In a 40 mm bore this piece drives a clamp rod through two 4 × 32 mm cross rollers, 11 mm apart, with up to 1,257 N of air force. Measured from its underside at the bottom of a 19.4 mm stroke, the rollers lie at 22.1 mm, the front cover at 47 mm and the rear cover at 4.0 mm, dished 32.6 mm wide to 0.7 mm below zero; air holes at 5.3 and 32.1 mm must stay on opposite sides of the seal. The 15.96 mm rod tail comes within 3.1 mm of the underside and two 4 mm dowels on a 26 mm circle within 3.6 mm, both at the top of the stroke. It carries a 35 × 2.5 mm O-ring, a 39 × 33 × 6 mm split magnet, a 40 × 37 × 5 mm split guide ring, and two bumpers 2 mm thick that snap on to a 34 mm hub. Make 4,000 a year.

A ring-shaped piston would need a seal on the rod, so this one is a cup, closed below by a 2 mm floor. It is turned from 6061-T6, drilled and reamed for the rollers and dowels, and hard anodised because both dowels slide in it.

It is 27.1 mm long. The 32 mm closed end dips into the rear cover's dish, which saves length. The O-ring groove leaves 2.2 mm to the cylinder bore for 12% squeeze, and its centre, at 8.8 mm, stays between the air holes.

The rollers sit in 4.06 mm holes right across, held at both ends; the guide ring's groove lies over the hole ends, so the ring shuts them in. Above the seal a 38.4 mm waist lets air past, and a wider mouth on the bore leads it to the rod's tail.

The 4.1 mm dowel guides are 24.5 mm deep. They leave 2.9 mm to the rod bore but only 0.95 mm at the closed end, where the dowels press round the circle and not outward.

The model, in CadQuery:

```python
"""Piston. A cup over the rod's tail, closed below, so it needs no seal on the rod. It slides on the dowels and carries each roller at both ends."""

from math import radians, tan
import cadquery as cq

BORE = 40
CLAMP_STROKE = 5
SWING_STROKE, DWELL = 12, 1.2  # piston travel that makes the swing, and that it runs on at each end of it
SLIP = 0.04
COATED_SLIP = 0.1
EDGE, MOUTH = 0.3, 0.5  # chamfers
DRILL_POINT = 140
REAR_STEP_Z = 8.5
FRONT_STEP_Z = 51.5
ROD_D = 16
DOWEL_D = 4
DOWEL_R = 13
BUMPER_T = 2
BUMPER_PROUD = 0.5
LIP_GROOVE_D = 33.2
LIP_GROOVE_W = 1
SPIGOT_L = BUMPER_T - BUMPER_PROUD
CUP_D, CUP_L, CUP_FLOOR = 32, 4.5, 2  # the closed end, which dips into the rear cover
RIM_AT = CUP_L + SPIGOT_L
LOWEST_Z = REAR_STEP_Z + BUMPER_PROUD - CUP_L
PISTON_Z = LOWEST_Z + CLAMP_STROKE + DWELL + SWING_STROKE
PISTON_L = FRONT_STEP_Z - BUMPER_PROUD - DWELL - PISTON_Z
PISTON_D, WAIST_D, HUB_D = 39.6, 38.4, 34  # air passes along the waist
PISTON_BORE, AIRWAY_D, AIRWAY_LEAD = ROD_D + COATED_SLIP - SLIP, 16.6, 0.8  # the wider mouth lets air down to the rod's tail
SEAL_AT = 7.2
SEAL_W = 3.2
SEAL_SEAT_D = 35.6
WAIST_AT = 11.4
MAGNET_AT = 12.4
MAGNET_BORE = 33
MAGNET_W = 6
GUIDE_D, GUIDE_L = DOWEL_D + COATED_SLIP, 24.5
FOLLOWER_X = 5.5
FOLLOWER_HOLE = 4.06
FOLLOWER_AT = PISTON_L - 5
WEAR_W = 5
WEAR_T = 1.5
WEAR_AT, WEAR_SEAT_D = FOLLOWER_AT - WEAR_W / 2, BORE - COATED_SLIP - 2 * WEAR_T


def point_of(d):
    """Length of a drill's point."""
    return d / 2 / tan(radians(DRILL_POINT / 2))


def half_section(points):
    """Half of a round piece's section, from (radius, height) corners."""
    return cq.Workplane("XZ").polyline(points).close()


def blind_hole(d, depth):
    """A reamed hole with a broken mouth, ending in the drill's point."""
    return half_section([
        (0, 0), (d / 2 + EDGE, 0), (d / 2, -EDGE), (d / 2, -depth), (0, -depth - point_of(d)),
    ]).revolve(360, (0, 0, 0), (0, 1, 0))


def gland(r, start, width, floor_d):
    """Corners of a groove in a round face of radius r, going up."""
    return [(r, start), (floor_d / 2, start), (floor_d / 2, start + width), (r, start + width)]


r, waist, hub, cup, bore, airway = (d / 2 for d in (PISTON_D, WAIST_D, HUB_D, CUP_D, PISTON_BORE, AIRWAY_D))
guide = blind_hole(GUIDE_D, GUIDE_L)
followers = (
    cq.Workplane("XZ", origin=(0, 0, FOLLOWER_AT))
    .pushPoints([(-FOLLOWER_X, 0), (FOLLOWER_X, 0)])
    .circle(FOLLOWER_HOLE / 2)
    .extrude(BORE / 2, both=True)
)
piston = (
    half_section([
        (0, 0), (cup - MOUTH, 0), (cup, MOUTH), (cup, CUP_L), (hub - EDGE, CUP_L), (hub, CUP_L + EDGE),
        *gland(hub, RIM_AT - LIP_GROOVE_W, LIP_GROOVE_W, LIP_GROOVE_D)[:3], (r, RIM_AT), *gland(r, SEAL_AT, SEAL_W, SEAL_SEAT_D),
        (r, WAIST_AT), (waist, WAIST_AT), *gland(waist, MAGNET_AT, MAGNET_W, MAGNET_BORE), *gland(waist, WEAR_AT, WEAR_W, WEAR_SEAT_D),
        *gland(waist, PISTON_L - SPIGOT_L, LIP_GROOVE_W, LIP_GROOVE_D)[:3], (hub, PISTON_L - SPIGOT_L + LIP_GROOVE_W),
        (hub, PISTON_L - EDGE), (hub - EDGE, PISTON_L), (airway + EDGE, PISTON_L), (airway, PISTON_L - EDGE),
        (airway, FOLLOWER_AT + AIRWAY_LEAD), (bore, FOLLOWER_AT), (bore, CUP_FLOOR), (0, CUP_FLOOR),
    ])
    .revolve(360, (0, 0, 0), (0, 1, 0))
    .cut(guide.translate((-DOWEL_R, 0, PISTON_L)))
    .cut(guide.translate((DOWEL_R, 0, PISTON_L)))
    .cut(followers)
)

result = piston
```
